- Last gear of a small toy's drive: it turns the ball-shaped wheel that it is fixed inside, at up to 437 rpm, reversing every few seconds.
- Datum: inner face of the wheel's side wall, z = 0, with z toward the wheel's middle; all in mm and about the wheel's axis.
- Driven by a 9-tooth PA6 gear: module 0.5, 20°, profile shift +0.5, teeth 0.06 thicker than standard, centre distance 10, z 2.6 to 5.35, end float 0.2 either way. Ratio wanted: 5.44 to 1.
- Wheel side: a round seat 26.6 outside, 1 thick and 1.2 high, with three keyways 3.1 wide at 90°, 210° and 330°. At the same angles the 1.2 ABS wall has countersunk 1.7 holes at radius 13.1; the countersinks are 90° and 2.9 wide at the wall's outer face.
- Tooth load: 2 N at stall, and jolts up to 47 N.
- Free room: radius 11.6 to 15, up to z 5.1.
- Greased, indoors, not serviced. 200,000 a year.

The ratio and centre distance give 49 internal teeth at module 0.5, since 0.5 × (49 − 9) / 2 = 10 mm. Acetal runs well against the PA6 driving gear and moulds with the teeth finished.

The teeth lie at z 1.9 to 4.7, so the skirt and keys below them stay clear of the driving gear at full end float. The tooth spaces take the same +0.5 shift, and the ring's teeth are thinned for the stout pinion plus 0.11 mm of backlash. Outside the roots a rim of about 1.4 mm remains, within a 29.2 mm diameter.

A 26.58 mm skirt bore centres the ring on its seat with a light grip. Three 3 mm keys carry the torque. A 47 N jolt puts 47 × 12.25 / 12.8 / 3 = 15 N on each, about 12.5 MPa on its 1 × 1.2 mm flank. A 1.6 mm peg under each key passes through the wall and is heat-staked into the countersink, so no screws are needed.

CAD program (build123d, mm):

```python
"""Ring gear. Its skirt centres on the shell's seat and three keys carry the torque. Their pegs are heat-staked into the shell's side wall."""

import math
from build123d import *

draft = 1
wall = 1.2
slow_module = 0.5
pressure_angle = 20
slow_shift = 0.5
addendum = 0.95
dedendum = 1.35
stout = 0.06  # the small gear's teeth are this much thicker, and the ring's thinner
slow_backlash = 0.11
ring_teeth = 49
ring_d = 29.2
ring_w = 2.8
ring_skirt = 1.9  # the keys end below the small gear at full end float
ring_seat_d = 26.6
ring_tight = 0.02
ring_keys = 3
ring_key_w = 3
ring_peg_r = 13.1
ring_peg_d = 1.6
ring_peg_hole_d = 1.7
ring_peg_head_d = 2.7
ring_peg_sunk = 0.1
ring_peg_head_h = (ring_peg_head_d - ring_peg_hole_d) / 2
UP = (Align.CENTER, Align.CENTER, Align.MIN)
DOWN = (Align.CENTER, Align.CENTER, Align.MAX)
OUTWARD = (Align.MIN, Align.CENTER)


def polar(r, angle):
    return r * math.cos(math.radians(angle)), r * math.sin(math.radians(angle))


def lean(height, angle=draft):
    """What the draft takes off over a height."""
    return height * math.tan(math.radians(angle))


def level(z):
    return Plane.XY.offset(z)


def tooth_sketch(module, teeth, shifted, thicker, root=0, above=addendum, below=dedendum):
    """An involute wheel with one tooth on +X. root: the radius at the teeth's feet, in modules."""
    alpha = math.radians(pressure_angle)
    pitch_r = module * teeth / 2
    base_r = pitch_r * math.cos(alpha)
    outer = pitch_r + module * (shifted + above)
    inner = pitch_r + module * (shifted - below)
    thick = module * (math.pi / 2 + 2 * shifted * math.tan(alpha)) + thicker

    def half(r):
        roll = math.acos(min(base_r / r, 1))
        return math.degrees(thick / (2 * pitch_r) + math.tan(alpha) - alpha - math.tan(roll) + roll)

    foot = max(inner, base_r)
    radii = (foot, (foot + outer) / 2, outer)
    with BuildSketch() as wheel:
        with BuildLine():
            for k in range(teeth):
                at, following = 360 * k / teeth, 360 * (k + 1) / teeth
                for side in (-1, 1):
                    ThreePointArc(*[polar(r, at + side * half(r)) for r in radii])
                    if foot > inner:
                        Line(polar(inner, at + side * half(foot)), polar(foot, at + side * half(foot)))
                Line(polar(outer, at - half(outer)), polar(outer, at + half(outer)))
                Line(polar(inner, at + half(foot)), polar(inner, following - half(foot)))
        make_face()
        if root:
            fillet(wheel.vertices().group_by(lambda v: round(math.hypot(v.X, v.Y), 3))[0], root * module)
    return wheel.sketch


staked = True  # as fitted; False gives the pegs as moulded, straight and 1.56 long

shank = wall - ring_peg_sunk - ring_peg_head_h
head = Solid.make_cone(ring_peg_hole_d / 2, ring_peg_head_d / 2, ring_peg_head_h)
spaces = tooth_sketch(slow_module, ring_teeth, slow_shift, stout + slow_backlash, above=dedendum, below=addendum)
with BuildPart() as ring:
    Cone(ring_d / 2 - lean(ring_skirt + ring_w), ring_d / 2, ring_skirt + ring_w, align=UP)
    with BuildSketch():
        Circle((ring_seat_d - ring_tight) / 2)
        with PolarLocations(ring_seat_d / 2 - wall, ring_keys, start_angle=90):
            Rectangle(2, ring_key_w, align=OUTWARD, mode=Mode.SUBTRACT)
    extrude(amount=ring_skirt, mode=Mode.SUBTRACT)
    extrude(level(ring_skirt) * spaces, amount=ring_w, dir=(0, 0, 1), mode=Mode.SUBTRACT)
    with PolarLocations(ring_peg_r, ring_keys, start_angle=90):
        Cylinder(ring_peg_d / 2, shank if staked else shank + head.volume / (math.pi * ring_peg_d ** 2 / 4), align=DOWN)
        if staked:
            with Locations((0, 0, -shank)):
                add(head, rotation=(180, 0, 0))

result = ring.part
```
